Design the right-hand hinge strap, as seen from the front, for a light plastic hood that tips forward. Datum is the front lower edge of the hood's side, 238 mm from the machine's centre line.

From there the side spreads outward by 10 degrees towards the rear and leans inward by 3 degrees. It has two 8 mm holes for M6 screws, 55 and 110 mm behind the front edge and 35 mm up. The strap goes on the outside.

The hinge is an M10 bolt that lies crosswise, 14 mm ahead of the datum and 40 mm below it. Its lug has its inner face 244.3 mm from the centre line. The strap runs inside the lug.

The hood opens by 80 degrees and must then rest by itself. A flat steel wall, 14 mm behind the bolt's axis, can serve as its stop. Allow 30 N m on this strap from someone pushing the open hood. Outdoor use; 20 a year.

The strap joins a surface that slants two ways to a bolt that lies square. One fold can do that, if the fold line itself is slanted. So it is one piece of 3 mm S355, laser-cut and folded by about 10 degrees. One leaf lies on the hood's side with two 6.6 mm holes; the other stands square to the bolt.

The square leaf lies from 241 to 244 mm off the centre line, 0.3 mm inside the lug. It has a 10.2 mm hole in an eye of 12 mm radius.

Past the eye, a tail reaches 46 mm from the bolt's centre and ends in a 6 mm radius. As the hood reaches 80 degrees, the tail meets the wall. The hood's centre of mass has then passed over the bolt, so its own weight holds it open.

The 30 N m bend the leaf on edge. Beside the hole, 24 mm wide less 10.2, the stress is about 113 MPa. The leaf's front edge runs straight up from the eye past the hood's lower edge, and only then slants back. So the neck just below that edge is 24 mm wide too, at about 104 MPa. With a front edge that slants all the way from the eye to the leaf's top, the neck would be 13.4 mm wide, at about 333 MPa. S355 yields at 355 MPa, and the 3 mm inner corner raises the stress further, so that neck would be too weak. At 24 mm, even a corner that doubled the stress would bring it only to 208 MPa.

The part in CadQuery (millimetres):

```python
"""Right hood strap, as seen from the front. The origin is on the machine's centre line, level with the datum and 238 mm inward of it; y points to the rear and z up."""

import math
import cadquery as cq

CLEAR = {3: 3.4, 4: 4.5, 6: 6.6, 8: 9, 10: 11, 12: 13.5, 16: 17.5}
HOOD_Z = 615
HOOD_LEAN = 3
FRONT_HOOD = ((330, 238, 220, 50, 16, 64), (882, 336, 380, 175, 2, 77))
HOOD_SCREW_Z, HOOD_SCREW_AT = 35, (0.1, 0.2)
HOOD_HINGE, HOOD_HINGE_X, HOOD_STRAP_T = (316, 575), 241, 3  # (y, z)
HOOD_OPEN = 80
HOOD_TAIL = (40, 6)
X = cq.Vector(1, 0, 0)


def polar(radius, degrees, about=(0, 0)):
    return about[0] + radius * math.cos(math.radians(degrees)), about[1] + radius * math.sin(math.radians(degrees))


def plate(plane, depth, *corners):
    """A plate from its corners, (x, y) or (x, y, radius)."""
    body = cq.Workplane(plane).polyline([c[:2] for c in corners]).close().extrude(depth)
    for x, y, radius in [c for c in corners if len(c) == 3]:
        middle = plane.toWorldCoords((x, y, depth / 2)).toTuple()
        body = body.edges(cq.selectors.NearestToPointSelector(middle)).fillet(radius)
    return body


# The hood's side, with the screws in it
(y0, w0, *_), (y1, w1, *_) = FRONT_HOOD
along, up = cq.Vector(w1 - w0, y1 - y0, 0), cq.Vector(-math.tan(math.radians(HOOD_LEAN)), 0, 1)
out = along.cross(up).normalized()
seats = [cq.Vector(w0 + (w1 - w0) * share, (y1 - y0) * share, 0) + up * HOOD_SCREW_Z for share in HOOD_SCREW_AT]

t = HOOD_STRAP_T
y, z = HOOD_HINGE[0] - y0, HOOD_HINGE[1] - HOOD_Z
flare = math.degrees(math.acos(out.x))
fold = cq.Plane((HOOD_HINGE_X, (seats[0].dot(out) - HOOD_HINGE_X * out.x) / out.y, 0), X, out.cross(X))
gusset = cq.Plane(fold.origin, fold.zDir.cross(out), out)
leaf = cq.Plane.named("YZ", origin=(HOOD_HINGE_X, 0, 0))
foot, top = [fold.toWorldCoords((0, -3, h)).toTuple()[1:] for h in (0, 60)]

# from the hood's front edge; the gusset lies on its side, and the leaf stands square to the pin, 24 wide up to the hood's lower edge
end = polar(3, 90 - flare)
strap = plate(
    fold, 60,
    end, (0, 0, 5 + t), (0, -3), (t, -3), (t, -t * math.tan(math.radians(flare / 2)), 5), polar(t, -flare, end),
)
strap = strap.union(plate(gusset, t, (3, 0), (100, 42, 10), (92, 80, 10), (3, 60)))
strap = strap.union(plate(
    leaf, t,
    foot, top, (0, top[1], 15), (y - 12, 10, 15), (y - 12, z), (y + 12, z), (y + 12, foot[1], 3),
))

# The tail narrows from the round end of the leaf
reach, tail_r = HOOD_TAIL
swing = -math.degrees(math.acos((-y - tail_r - 0.05) / reach)) - HOOD_OPEN
tail = polar(reach, swing, (y, z))
belt = math.degrees(math.acos((12 - tail_r) / reach))
strap = strap.union(
    cq.Workplane(leaf)
    .moveTo(y + 12, z)
    .threePointArc(polar(12, (swing + belt) / 2, (y, z)), polar(12, swing + belt, (y, z)))
    .lineTo(*polar(tail_r, swing + belt, tail))
    .threePointArc(polar(tail_r, swing, tail), polar(tail_r, swing - belt, tail))
    .lineTo(*polar(12, swing - belt, (y, z)))
    .lineTo(y, z)
    .close()
    .extrude(t)
)

strap = strap.cut(cq.Workplane(leaf).moveTo(y, z).circle(10.2 / 2).extrude(t))
for seat in seats:
    strap = strap.cut(cq.Workplane(cq.Plane(seat, along, out)).circle(CLEAR[6] / 2).extrude(t, both=True))

result = strap
```
